- First gear of a servo's reduction, on the motor's shaft. Datum: the end nearest the motor, z = 0.
- Shaft: Ø1.5 mm with a flat 0.2 mm deep, along z 0 to 2.0.
- Mating wheel: 54 teeth, module 0.3, 20°, profile shift −0.4, teeth thinned by 0.035 mm. It lies 9.6 mm away, from z 0.5 to 1.5.
- Ratio 5.4:1, with 0.05 mm of backlash.
- Torque 25 mN m at stall, in both directions; up to 19,750 rpm.
- It turns in a bore of at least 4.35 mm that ends at z 2.5.
- Greased, up to 80 °C beside the motor.
- Yearly need: 20,000.

A ratio of 5.4 against 54 teeth fixes 10 teeth. So few would be undercut, and a profile shift of +0.4 nearly reaches the (17 − 10) / 17 = 0.41 that avoids it. It also matches the wheel's −0.4, so the centres stay at 9.6 mm.

The tips come to 3.8 mm, clear of the 4.35 mm bore. The root circle is 2.49 mm, which leaves 0.48 mm of steel round the shaft. That thin ring and the speed call for case-hardened 16MnCr5, turned, broached and hobbed.

The bore is broached with a flat, so torque passes by form. It is 0.03 mm larger than the shaft, and a retaining compound takes up that play.

At 2.0 mm long the pinion overlaps the wheel by 0.5 mm at each side, so axial play never shortens the mesh. The teeth are thinned by 0.015 mm to complete the backlash.

The model, in build123d:

```python
"""Motor pinion."""

from collections import namedtuple
from math import acos, cos, pi, radians, sin, tan
from build123d import *

Teeth = namedtuple("Teeth", "module count shift")
PRESSURE_ANGLE = 20
MOTOR_PINION = Teeth(0.3, 10, 0.4)
PINION_THINNING, WHEEL_THINNING = 0.015, 0.035  # of each tooth: every stage still runs with its centres 0.07 off
TOOTH_CHAMFER = 0.1
TIP_CUT = 0.04  # off a pinion's diameter, which leaves its tips a land of a third of a module or more
STUB_FLANK_TIGHT = 0.005
STUB_ROOT_GAP = 0.05
MOTOR_PINION_L = 2.0
GLUE_GAP = 0.03
MOTOR_SHAFT_D = 1.5
MOTOR_FLAT = 0.2
UP = (Align.CENTER, Align.CENTER, Align.MIN)


def polar(r, degrees, x=0.0):
    return x + r * cos(radians(degrees)), r * sin(radians(degrees))


def tip_d(gear):
    return gear.module * (gear.count + 2 + 2 * gear.shift) - (TIP_CUT if gear.shift > 0 else 0)


def root_d(gear):
    return gear.module * (gear.count - 2.5 + 2 * gear.shift)


def thinning(gear):
    return PINION_THINNING if gear.shift > 0 else WHEEL_THINNING


def foot_d(gear, socket=False):
    return root_d(gear) + (2 * STUB_ROOT_GAP if socket else 0)


def flank(gear, outside_d, socket=False):
    """Points up one involute flank, from the base circle (or the root circle, if that is larger) to outside_d, as (radius, degrees from the tooth's middle). The socket option is for a hole that a pinion's teeth are pressed into; this part doesn't use it."""
    pressure = radians(PRESSURE_ANGLE)
    base = gear.module * gear.count / 2 * cos(pressure)
    half = (pi / 2 + 2 * gear.shift * tan(pressure) - thinning(gear) / gear.module) / gear.count + tan(pressure) - pressure - (STUB_FLANK_TIGHT / base if socket else 0)
    first = max(base, foot_d(gear, socket) / 2)
    radii = [first + (outside_d / 2 - first) * share for share in (0, 0.15, 0.4, 0.7, 1)]
    return [(r, (half - tan(acos(base / r)) + acos(base / r)) * 180 / pi) for r in radii]


def toothed(gear, outside_d=None, bore_d=None, socket=False):
    """A gear's outline with a tooth on +x. Without outside_d the tips stand just clear of the turned blank."""
    points = flank(gear, outside_d or tip_d(gear) + 0.04, socket)
    root, pitch = foot_d(gear, socket) / 2, 360 / gear.count
    (foot_r, foot), (tip_r, tip) = points[0], points[-1]
    edges = []
    for middle in (k * pitch for k in range(gear.count)):
        for side in (-1, 1):
            edges.append(Edge.make_spline([polar(r, middle + side * angle) for r, angle in points]))
            if foot_r > root:
                edges.append(Edge.make_line(polar(root, middle + side * foot), polar(foot_r, middle + side * foot)))
        edges.append(Edge.make_three_point_arc(*[polar(tip_r, middle + angle) for angle in (-tip, 0, tip)]))
        edges.append(Edge.make_three_point_arc(*[polar(root, middle + angle) for angle in (foot, pitch / 2, pitch - foot)]))
    return Face(Wire(edges), [Wire.make_circle(bore_d / 2)] if bore_d else [])


def flatted(d):
    """The section of the motor's shaft where the pinion sits."""
    with BuildSketch() as section:
        Circle(d / 2)
        with Locations((d - MOTOR_FLAT, 0)):
            Rectangle(d, d, mode=Mode.SUBTRACT)
    return section.sketch


with BuildPart() as part:
    Cylinder(tip_d(MOTOR_PINION) / 2, MOTOR_PINION_L, align=UP)
    chamfer(part.edges().filter_by(GeomType.CIRCLE), TOOTH_CHAMFER)
    extrude(toothed(MOTOR_PINION), amount=MOTOR_PINION_L, dir=(0, 0, 1), mode=Mode.INTERSECT)
    extrude(flatted(MOTOR_SHAFT_D + GLUE_GAP), amount=MOTOR_PINION_L, dir=(0, 0, 1), mode=Mode.SUBTRACT)

result = part.part
```
